Two rails run lengthwise under the load deck of a small driverless vehicle and pass its load to posts. The upper body, with deck and rails, must lift off the posts.

For one rail, with the datum at its middle, y forward, mm:

- Posts: flat caps 25 square at y ±87.5, each with an M6 thread, 6 deep.
- Deck frame: 4 mm steel, its underside 25 above the caps. It has an access hole of 14 over each thread, and is joined to the rail for good.
- A cross tube, 25 square, meets the rail's inner side at y −230.
- The body's bowed ends leave 570 of length.
- Worst load: the whole 50 kg set down over one rail's front end.
- Indoors; 400 a year.

The gap of 25 mm between caps and deck frame is just right for a standard square tube, so I saw 25 x 25 x 2 mm S235 to 540 mm. That leaves 15 mm at each end inside the body. The rail is welded to deck frame and cross tube.

The screws have to be reached from above through the frame's holes. The upper wall has a 14 mm hole over each post, and the screw's head goes through it and bears inside on the lower wall. There the hole is 7 mm, so an M6 screw finds its thread even if welding has pulled the frame a little.

These holes are the weakest section, and the load bends the rail just there. With 490 N at the front end, 182.5 mm ahead of the screw, the moment is 89 N m. The tube with both walls drilled has about 700 mm³, which gives roughly 130 MPa. S235 carries that.

CAD program (FreeCAD, mm):

```python
"""Deck rail."""

import FreeCAD as App
import Part
from FreeCAD import Vector

TUBE, TUBE_WALL, TUBE_R = 25, 2, 3
FRAME_HOLE = 7
UPRIGHT_Y = 87.5
RAIL_L = 540
ACCESS_D = 14
SIDES = (1, -1)  # front, rear


def rounded_bar(size, radius):
    bar = Part.makeBox(size, RAIL_L, size, Vector(-size / 2, -RAIL_L / 2, -size / 2))
    long_edges = [e for e in bar.Edges if abs(e.Length - RAIL_L) < 1e-6]
    return bar.makeFillet(radius, long_edges)


rail = rounded_bar(TUBE, TUBE_R).cut(rounded_bar(TUBE - 2 * TUBE_WALL, TUBE_R - TUBE_WALL))
for s in SIDES:
    # access hole in the top wall, frame hole in the bottom wall
    rail = rail.cut(Part.makeCylinder(ACCESS_D / 2, TUBE, Vector(0, s * UPRIGHT_Y, 0)))
    rail = rail.cut(Part.makeCylinder(FRAME_HOLE / 2, TUBE, Vector(0, s * UPRIGHT_Y, -TUBE)))

result = rail
Part.show(result)
```
